A swing blade on a rotary mower needs something to pivot on. The blade is 4 mm thick with a 22.4 mm hole, and hangs under a 6 mm carrier bar that has a reamed 14 mm hole. An M10 bolt comes up from below, with its flange nut, 22 mm across, on top of the bar.

At 2,800 rpm the blade pulls outward with 2.6 kN, and the bolt must not carry that. With the bolt fully tight, the blade must still swing freely. From the blade's underside down to the cutting plane there are 10 mm, which must also hold the bolt's 6.4 mm head. Sand and stones are everyday company. 1,000 a year.

Clamping and swinging have to be kept apart. The body is 22 mm across and 4.4 mm high, so the bolt clamps the bush against the bar while the 4 mm blade keeps 0.4 mm of play.

Above the body a 13.95 mm spigot stands 5.5 mm into the bar's hole. It stops short of the top, so the nut presses on the bar. The spigot takes the pull in shear: 2,600 N over 71 mm2 is 37 MPa, and the bolt is left with clamping only.

A 32 mm flange holds the blade from below. It is 3 mm thick, which with the bolt's head makes 9.4 of the 10 mm. The bush is turned from C45 with a 10.2 mm bore, then hardened against sand and blackened.

The fillet under the bolt's head can be 11.2 mm across, 1 mm more than the bore. On a sharp lower edge the head would ride on its fillet, which notches the bolt and lets the clamping settle. So the bore has a 0.6 mm x 45° chamfer at the flange's underside, which opens it to 11.4 mm.

The part in build123d (millimetres):

```python
"""Blade bush. The blade lies on its flange at z = 0; its spigot stands in the carrier, and takes the blade's pull off the bolt."""

import math
from build123d import *

PLATE = 4
BAR = 6
BLADE_BUSH_D, BLADE_BUSH_FLANGE, BLADE_SPIGOT_D, BLADE_PLAY = 22, (32, 3), 14, 0.4
BLADE_BUSH_CHAMFER = 0.6  # at the bore's lower edge, clears the fillet under the bolt's head


def rounded_wire(corners):
    """A closed wire through corners (u, v), or (u, v, radius) where one is rounded."""
    points, turns = [Vector(c[0], c[1]) for c in corners], []
    for k, (corner, p) in enumerate(zip(corners, points)):
        r = corner[2] if len(corner) > 2 else 0
        back, on = (points[k - 1] - p).normalized(), (points[(k + 1) % len(points)] - p).normalized()
        half = math.radians(back.get_angle(on)) / 2
        turns.append((p + back * (r / math.tan(half)), p + (back + on).normalized() * (r / math.sin(half) - r), p + on * (r / math.tan(half))) if r else (p, p, p))
    return joined(turns)


def joined(turns):
    edges = []
    for (start, middle, end), following in zip(turns, [*turns[1:], turns[0]]):
        if (end - start).length > 1e-6:
            edges.append(Edge.make_three_point_arc(start, middle, end))
        if (following[0] - end).length > 1e-6:
            edges.append(Edge.make_line(end, following[0]))
    return Wire(edges)


def turned(*profile):
    """A piece revolved about z from its profile (r, z)."""
    with BuildPart() as piece:
        with BuildSketch(Plane.XZ):
            add(Face(rounded_wire(profile)))
        revolve(axis=Axis.Z)
    return piece.part


r, spigot, flange, high = BLADE_BUSH_D / 2, BLADE_SPIGOT_D / 2 - 0.025, BLADE_BUSH_FLANGE[0] / 2, PLATE + BLADE_PLAY
end = high + BAR - 0.5

result = turned((5.1, BLADE_BUSH_CHAMFER - BLADE_BUSH_FLANGE[1]), (5.1 + BLADE_BUSH_CHAMFER, -BLADE_BUSH_FLANGE[1]), (flange, -BLADE_BUSH_FLANGE[1]), (flange, 0), (r, 0), (r, high), (spigot, high), (spigot, end - 0.4), (spigot - 0.4, end), (5.1, end))
```
